- Two of these, side by side, tie a clamp's lever to its bracket. That makes 6,000 a year.
- Each joins two parallel 7.95 mm pins, 31 apart. It turns through about 41° against the bracket and 50° against the lever.
- Pull: 1,576 N in each link, always along the line between the pins.
- In the same plane, a retaining clip 14 across on a third pin comes as near as 17.7 from the links' centre line, measured to the clip's centre.
- Along each of its own pins, two clips stand 30.2 apart. Between them go both links and, in the middle, the lever or the bracket, each 22 wide.
- Greased joints, coolant mist. Hands come near it when parts are loaded.

A flat tension strap at 6,000 a year suits blanking: cold-rolled mild steel strip 4 mm thick, pierced and cut in one die. The strip is held to 4 ± 0.05: with 0.01 of nickel on each face, two links then take at most 8.14 of the 8.2 left between the clips. Hot-rolled strip varies more than that. The two holes are then reamed to 8 mm in a jig, because their spacing sets the lever's angle and a punched hole is too rough for a pin to turn in.

The width is 17 with full round ends, which leaves 4.5 mm round each hole. Beside the hole the pull gives 1,576 / (9 × 4) = 44 MPa, far below what S235 yields at. The passing clip's edge comes to 10.7 from the centre line and the link reaches 8.5, so about 2 mm stays free.

Edges are rounded to 0.4 for the hands, and nickel plating keeps off rust.

CAD program (build123d, mm):

```python
"""Link."""

from build123d import *

EDGE_BREAK = 0.3
LINK_PINS = 31  # between the pins' centres
LINK_W = 17
LINK_T = 4
LINK_EDGE_R = 0.4
PIN_HOLE = 8


def rims(piece, d, *places, axis=Axis.Z):
    """The round edges of diameter d at these places along the axis."""
    round_edges = piece.edges().filter_by(GeomType.CIRCLE)
    return [e for e in round_edges if abs(2 * e.radius - d) < 0.001 and any(abs(e.arc_center.dot(axis.direction) - p) < 0.001 for p in places)]


with BuildPart() as link:
    with BuildSketch():
        SlotCenterToCenter(LINK_PINS, LINK_W)
    extrude(amount=LINK_T)
    fillet(link.faces().filter_by(Axis.Z).edges(), LINK_EDGE_R)
    with GridLocations(LINK_PINS, 0, 2, 1):
        Hole(PIN_HOLE / 2)
    chamfer(rims(link, PIN_HOLE, 0, LINK_T), EDGE_BREAK)

result = link.part
```
